Design the sole for the leg of a floor-standing machine of up to 500 kg, through which the leg is levelled and anchored to a workshop floor. The leg is an angle of 5 mm steel with faces 82 mm wide at the floor and a 5 mm inside radius; the sole must stay within those faces, and it takes one 12 mm floor anchor and one M10 levelling screw, both worked with spanners from the leg's open side. On an uneven floor two legs may carry everything, so a single levelling screw can bear 500 x 9.81 / 2 = 2.45 kN. There are four legs on a machine and 120 machines a year, which makes 480.

Levelling sets the thickness, because the whole load of a leg then stands on one screw. That screw is 23 mm from the nearer leg face. If only that edge carried it, the stress would be 2,450 x 23 / (70 x 5² / 6) = 193 MPa in 5 mm plate, still below the 235 MPa yield of S235. The second welded edge lowers it. This covers the machine's weight only. A tightened 12 mm anchor pulls with over 10 kN, also 23 mm from a leg face, and would bend a pad that stands clear of the floor on its screw. Steel shims must therefore fill the gap beside the anchor before it is tightened.

The pad is a flat laser-cut plate, welded inside the leg. It ends 2 mm short of the leg's edges, which leaves room for the weld, and its inner corner has a 6 mm radius to clear the leg's bend. The open corner is cut off at 45°.

The two holes mirror each other about the leg's diagonal, 41 mm apart, so a spanner fits on either. The 14 mm one gives a 12 mm anchor 2 mm of play for a hole drilled slightly off. The 12.6 mm one takes an M10 weld nut.

The model, in CadQuery:

```python
"""Foot pad."""

import cadquery as cq

LEG_T = 5
LEG_FOOT = 82
FOOT_TOE = 60
ANCHOR_D = 14
ANCHOR_AT = (57, 28)
JACK_AT = ANCHOR_AT[::-1]
WELD_NUT_HOLE = 12.6


def corner_plate(reach, toe):
    return (
        cq.Workplane("XY")
        .polyline([(LEG_T, LEG_T), (reach, LEG_T), (reach, toe), (toe, reach), (LEG_T, reach)])
        .close()
        .extrude(LEG_T)
        .edges("|Z")
        .edges(cq.selectors.NearestToPointSelector((LEG_T, LEG_T, LEG_T / 2)))
        .fillet(LEG_T + 1)
    )


anchor_hole = cq.Workplane("XY").center(*ANCHOR_AT).circle(ANCHOR_D / 2).extrude(LEG_T)
jack_hole = cq.Workplane("XY").center(*JACK_AT).circle(WELD_NUT_HOLE / 2).extrude(LEG_T)

result = corner_plate(LEG_FOOT - 2, FOOT_TOE).cut(anchor_hole).cut(jack_hole)
```
